- The upright steering shaft of a robot's wheel module; it turns 95 degrees each way.
- Datum: underside of the module's crown plate, heights upward. The road is up to 491 mm below, with the suspension at full droop.
- Crown: 20 mm thick, 60 mm bore, six M8 screws from above on a 76 mm circle.
- Fixed housing from 59 to 159 mm: a 60 mm shaft seal at its foot, then two 50 mm bore taper roller bearings, with cone backs at 69 and 159 mm. Their play is set from above.
- Gear from 159 to 194 mm: 50 mm bore, two 10 × 8 × 28 keys, 200 N m peak. An M50 × 1.5 locknut, 11 mm high, sits on it.
- Cables of 14, 6 and 5 mm come down the middle and leave sideways between crown and housing. A slit rubber insert for a 30 mm bore shuts the shaft round them from 83 to 99 mm, and a plug shuts its foot.
- Load: 1.1 kN sideways at the road.
- Spray and grit below the seal.
- 120 a year.

Cables through the middle make this a hollow shaft. A 30 mm bore passes them and still leaves 5 mm under the key seats. The blank is quenched and tempered 42CrMo4 bar, turned, milled for ports and keys, then ground on the journals and seal land. A thin nickel plate, which the ground sizes allow for, keeps off rust.

A 96 mm flange below the crown takes the six screws in tapped holes. The cables leave by a 28 mm port centred at 40 mm, in the gap between crown and housing. Two more ports of 20 mm open at the same height. This is the weakest section: 1.1 kN × 531 mm = 584 N m gives about 77 MPa before the holes' stress concentration, which this steel carries easily. The cables flex over the cable port's edges as the suspension moves, and the sharp edges of a plain drilled hole would cut into their jackets: inside and out, they are rounded to 1 mm.

The lower bearing journal is 50.02 mm, for a press fit. The upper one is 49.98 mm, so that its cone slides when the locknut sets the bearings. A relief groove ends the thread 1 mm above the nut's lower face, so that the nut seats on the gear.

The model, in CadQuery:

```python
"""Kingpin. Only the lower cone is pressed on; the upper one slides under the locknut, M50 x 1.5. The cables leave on +y.
z = 0 is a level road; the crown's underside, the brief's datum, is at z = 471."""

import cadquery as cq

SIDES = (1, -1)
KINGPIN_FIT = 0.02
SLIP_FIT = 0.02
FINE_RELIEF = (1.2, -1, 3)

CROWN_Z = 471
CROWN_BOLTS = (6, 76)
HOUSING_Z = 530
HOUSING_H = 100
TAPER_BORE = 50
TAPER_W = 20
KINGPIN_D, KINGPIN_BORE, KINGPIN_FLANGE, KINGPIN_TOP, PORT_D, CABLE_PORT_D, PORT_Z = 60, 30, (96, 10), 680, 20, 28, 511
LOWER_BEARING_Z, GEAR_Z = HOUSING_Z + 10, HOUSING_Z + HOUSING_H
GEAR_HUB = 15
GEAR_W = 20
KINGPIN_KEY = (10, 8, 28)
PORT_ROUND = 1  # on the cable port's edges, inside and out, where the cables flex


def turned(*corners):
    """A half section about Z through corners (radius, z) or (radius, z, chamfer)."""
    points = []
    for k, corner in enumerate(corners):
        at = cq.Vector(*corner[:2])
        beside = [cq.Vector(*corners[j % len(corners)][:2]) for j in (k - 1, k + 1)]
        points += [at + (p - at).normalized() * corner[2] for p in beside] if len(corner) > 2 else [at]
    return [(p.x, p.y) for p in points]


def key_floor(key, shaft):
    return shaft / 2 - {6: 3.5, 8: 4, 10: 5}[key[0]] if key[0] != 10 else shaft / 2 - 5


KINGPIN_KEY_Z, NUT_Z = GEAR_Z + (GEAR_HUB + GEAR_W) / 2 - 1, GEAR_Z + GEAR_HUB + GEAR_W
KINGPIN_JOURNAL, UPPER_JOURNAL, GEAR_SEAT_D, SEAL_LAND_D = TAPER_BORE + KINGPIN_FIT, TAPER_BORE - SLIP_FIT, TAPER_BORE - 0.05, KINGPIN_D - 0.04
PRESS_END = LOWER_BEARING_Z + TAPER_W

foot, bore, tight, free = CROWN_Z - KINGPIN_FLANGE[1], KINGPIN_BORE / 2, KINGPIN_JOURNAL / 2, UPPER_JOURNAL / 2
seat, neck, upper, lower = GEAR_SEAT_D / 2, TAPER_BORE / 2 - FINE_RELIEF[0], NUT_Z - FINE_RELIEF[1], NUT_Z - FINE_RELIEF[2]

section = turned(
    (bore, foot, 1), (KINGPIN_FLANGE[0] / 2, foot, 1), (KINGPIN_FLANGE[0] / 2, CROWN_Z, 0.5), (SEAL_LAND_D / 2, CROWN_Z),
    (SEAL_LAND_D / 2, LOWER_BEARING_Z, 1), (tight, LOWER_BEARING_Z), (tight, PRESS_END), (free, PRESS_END + 0.5),
    (free, GEAR_Z - 1), (seat, GEAR_Z - 0.5), (seat, lower), (neck, lower), (neck, upper), (seat, upper),
    (seat, KINGPIN_TOP, 1.2), (bore, KINGPIN_TOP, 2),
)
kingpin = cq.Workplane("XZ").polyline(section).close().revolve(360, (0, 0, 0), (0, 1, 0))

bolts = (
    cq.Workplane("XY", origin=(0, 0, foot))
    .polarArray(CROWN_BOLTS[1] / 2, 0, 360, CROWN_BOLTS[0])
    .circle(8 / 2)
    .extrude(KINGPIN_FLANGE[1])
)
cable_port = cq.Workplane("XZ", origin=(0, 0, PORT_Z)).circle(CABLE_PORT_D / 2).extrude(-KINGPIN_D)
kingpin = kingpin.cut(bolts).cut(cable_port)
kingpin = kingpin.edges("%BSPLINE").fillet(PORT_ROUND)  # before the other ports: only this one's edges are such curves yet

key_width, key_height, key_length = KINGPIN_KEY
for side in SIDES:
    port = cq.Workplane(cq.Plane((0, 0, PORT_Z), (0, 0, 1), (side, -1, 0))).circle(PORT_D / 2).extrude(KINGPIN_D)
    key_seat = (
        cq.Workplane(cq.Plane((side * key_floor(KINGPIN_KEY, TAPER_BORE), 0, KINGPIN_KEY_Z), (0, 0, 1), (side, 0, 0)))
        .slot2D(key_length, key_width)
        .extrude(key_height)
    )
    kingpin = kingpin.cut(port).cut(key_seat)

result = kingpin
```
